Give the trolley's handle something comfortable to hold. It goes on a steel bar 15.9 mm in diameter that is straight for 118.6 mm, with a bend of 48 mm centreline radius at each end. The bar is the top of a U whose legs end open, so the grip can be brought on from there before the handle is fitted.

One hand pulls the cart with up to 75 N, fingers hooked round the bar from below and the palm over the top. The grip mustn't turn or creep along the bar, wet or dry, and should be kind to a bare hand in winter. We need 100,000 a year.

A grip that travels round a 48 mm bend and then holds still has to stretch. I choose polyurethane foam moulded with its own skin: soft, warm to the touch and closed to rain. The bore is 14.9 mm, 1 mm under the bar, so the foam's own squeeze holds it without glue.

The length is 116 mm, which fills the straight and stays off the bends. The section is flat on top for the palm, 13 mm above the bar's centre, and rounded below to 19 mm, where the fingers pull.

Four finger grooves at 20.5 mm pitch are scooped 3.5 mm into that belly. About 8 mm of foam remains under each. The top edges are rounded 3 mm and the ends 1.5 mm, so nothing sharp meets the hand.

The model, in CadQuery:

```python
"""Grip."""

import cadquery as cq

TUBE = 15.875
GRIP_L, GRIP_W, GRIP_BACK, GRIP_TOP, GRIP_BELLY = 116, 24, 19, 13, 19
GRIP_BORE = TUBE - 1  # the foam is stretched on the tube
FINGERS, FINGER_PITCH, FINGER_R, FINGER_DEEP = 4, 20.5, 16, 3.5

grip = (
    cq.Workplane("XZ")
    .moveTo(GRIP_W / 2, 0)
    .lineTo(GRIP_BACK / 2, GRIP_TOP)
    .lineTo(-GRIP_BACK / 2, GRIP_TOP)
    .lineTo(-GRIP_W / 2, 0)
    .ellipseArc(GRIP_W / 2, GRIP_BELLY, 180, 360)
    .close()
    .extrude(GRIP_L / 2, both=True)
    .edges("|Y and >Z")
    .fillet(3)
    .faces("|Y")
    .edges()
    .fillet(1.5)
)

finger_section = (
    cq.Sketch()
    .rarray(1, FINGER_PITCH, 1, FINGERS)
    .circle(FINGER_R)
    .reset()
    .clean()
)
fingers = (
    cq.Workplane("XY")
    .placeSketch(finger_section.moved(cq.Location((GRIP_BELLY - FINGER_DEEP + FINGER_R, 0, 0))))
    .revolve(180, (0, 0, 0), (0, 1, 0))
)
bore = cq.Workplane("XZ").circle(GRIP_BORE / 2).extrude(GRIP_L / 2, both=True)

result = grip.cut(fingers).cut(bore)
```
